This is the middle of a robotic mower's bumper, the first thing to touch a tree. Positions run back from the foremost point, sideways from the centre line, and up or down from the underside of a sliding carrier that holds the piece. The carrier begins 28 mm back and has 4.4 mm holes 38 mm back and 40 mm to each side, for 3.9 mm thread-forming screws that reach 10 mm below the datum. Side pieces adjoin at 65 mm, where the nose has curved back by 6.6 mm. Above, the shell's lower edge lies 2 mm over the datum. It has a notch, 126 mm wide at that edge and 110 mm wide 16 mm above the datum, which this piece should fill. The carrier gives way by 14 mm. Then a fixed pan, following the nose 17 mm back and up to 7 mm below the datum, stops the piece. At full speed 2.3 J are left by then. Sun and rain; 30,000 a year.

The knock should pass through the piece without bending it. I give it a 2.6 mm wall with an inner face nearly parallel to the pan. After 14 mm the wall lies almost flat against the pan and is mainly squeezed between pan and tree.

ASA stands sun and light knocks, and black all through hides scratches.

The top is flat and lies under the carrier. Two bosses, 8 mm across at the tip, hang from it, with pilot holes open at the top, so the screws go in from above and stay out of sight. In front of the carrier a hollow ramp rises by 13.5 mm into the shell's notch. It keeps about 1.5 to 3 mm from the notch's sides, so it slides back without touching.

The lower edge rises toward the nose, which lets the grass pass. The ends stop 0.5 mm short of the seams, and everything is open below for a simple mould.

The model, in CadQuery:

```python
"""Bumper centre. X points forward, with the foremost point at x = 252; y = 0 is the centre line; Z points up, with the carrier's underside at z = 123."""

import math
import cadquery as cq


def tan(a):
    return math.tan(math.radians(a))


def both(half):
    """A closed outline from its left half, given from front to rear."""
    return [*half, *((p[0], -p[1], *p[2:]) for p in half[::-1] if p[1])]


def pairs(*spots):
    return [(p[0], s * p[1], *p[2:]) for p in spots for s in (-1, 1)]


def rect(x0, x1, y0, y1):
    return [(x0, y0), (x1, y0), (x1, y1), (x0, y1)]


def outline(corners, z=0, grow=0):
    """A closed wire through corners (x, y, radius), grown outward by grow."""
    spots = [cq.Vector(c[0], c[1], z) for c in corners]
    turn = math.copysign(1, sum(a.cross(b).z for a, b in zip(spots, spots[1:] + spots[:1])))
    bends = []
    for k, corner in enumerate(corners):
        after = (k + 1) % len(spots)
        u, v = (spots[k] - spots[k - 1]).normalized(), (spots[after] - spots[k]).normalized()
        tip = spots[k] + cq.Vector(u.y + v.y, -u.x - v.x, 0) * (turn * grow / (1 + u.dot(v)))
        if len(corner) < 3 or not corner[2]:
            bends.append([tip])
            continue
        half = math.atan2(u.cross(v).z, u.dot(v)) / 2
        room = min(
            (spots[k] - spots[i]).Length * (0.48 if len(corners[i]) > 2 and corners[i][2] else 0.9)
            for i in (k - 1, after)
        )
        r = max(min(corner[2], room / abs(math.tan(half))) + grow * turn * math.copysign(1, half), 0.3)
        leg = r * abs(math.tan(half))
        bends.append([tip - u * leg, tip + (v - u).normalized() * (r / math.cos(half) - r), tip + v * leg])
    edges = []
    for bend, after in zip(bends, bends[1:] + bends[:1]):
        if len(bend) == 3:
            edges.append(cq.Edge.makeThreePointArc(*bend))
        edges.append(cq.Edge.makeLine(bend[-1], after[0]))
    return cq.Wire.assembleEdges(edges)


def tiers(corners, *levels):
    """A drafted solid: the outline at each level (z, grow), joined by straight walls."""
    return cq.Workplane(obj=cq.Solid.makeLoft([outline(corners, z, grow) for z, grow in levels], True))


def turned(profile, spots):
    """Solids of revolution about Z through each spot; the profile's corners are (r, z)."""
    solid = cq.Workplane("XZ").polyline(profile).close().revolve(360, (0, 0, 0), (0, 1, 0)).val()
    return cq.Workplane("XY").pushPoints(spots).eachpoint(lambda loc: solid.moved(loc))


BOSS = 8
PILOT = 3.1


def bosses(spots, tip, root, d=BOSS):
    """Screw bosses, d across at the tip."""
    return turned([(0, tip), (d / 2, tip), (d / 2 + abs(root - tip) * tan(0.6), root), (0, root)], spots)


def pilots(spots, mouth, end, d=PILOT):
    """Cored pilot holes with a lead-in."""
    way = math.copysign(0.5, end - mouth)
    return turned(
        [
            (0, mouth - way),
            (d / 2 + 0.6, mouth - way),
            (d / 2 + 0.05, mouth + way),
            (d / 2 + 0.05 - abs(end - mouth) * tan(0.5), end),
            (0, end),
        ],
        spots,
    )


CARRIER_Z = (123, 131)
BUMPER = both([(252, 22, 500), (245, 72, 400), (226, 128, 300), (200, 184, 200), (169, 227, 6), (140, 224)])
BUMPER_Z = (90, CARRIER_Z[0])
BUMPER_SEAM = 65
BUMPER_WALL = 2.6
BUMPER_EDGE = [(100, 94), (175, 91), (290, 113)]  # its lower edge rises toward the nose
BUMPER_BACK = both([(205, 0), (203, 66), (184, 122), (156, 168), (139, 205), (139, 240), (100, 240)])
BUMPER_SCREWS = pairs((214, 40))


def bumper_body(depth=0):
    low, top = BUMPER_Z
    return tiers(BUMPER, (low - depth, -depth), (top - 3.5 - depth / 2, -0.4 - depth), (top - depth, -4 - depth * 1.3))


def bumper_ramp(depth=0):
    slope = tiers(BUMPER, (BUMPER_Z[1] - 3 - depth, -1 - depth * 0.9), (136.5 - depth, -11 - depth * 0.9))
    return slope.intersect(tiers(rect(229, 270, -62, 62), (110, 1 - depth), (124, -depth), (140, -11 - depth)))


back = cq.Workplane("XY", origin=(0, 0, 80)).polyline(BUMPER_BACK).close().extrude(70)
rim = cq.Workplane("XZ").polyline([*BUMPER_EDGE, (290, 40), (100, 40)]).close().extrude(290, both=True)
span = (
    cq.Workplane("XY", origin=(215, 0, 85))
    .rect(130, 2 * BUMPER_SEAM - 1)
    .extrude(65, taper=0.6)
)

result = (
    bumper_body()
    .union(bumper_ramp(), clean=False)
    .cut(bumper_body(BUMPER_WALL), clean=False)
    .cut(bumper_ramp(BUMPER_WALL), clean=False)
    .cut(back, clean=False)
    .cut(rim, clean=False)
    .intersect(span, clean=False)
    .union(bosses(BUMPER_SCREWS, BUMPER_Z[1] - 14, BUMPER_Z[1] - 1), clean=False)
    .cut(pilots(BUMPER_SCREWS, BUMPER_Z[1], BUMPER_Z[1] - 11.8), clean=False)
)
```
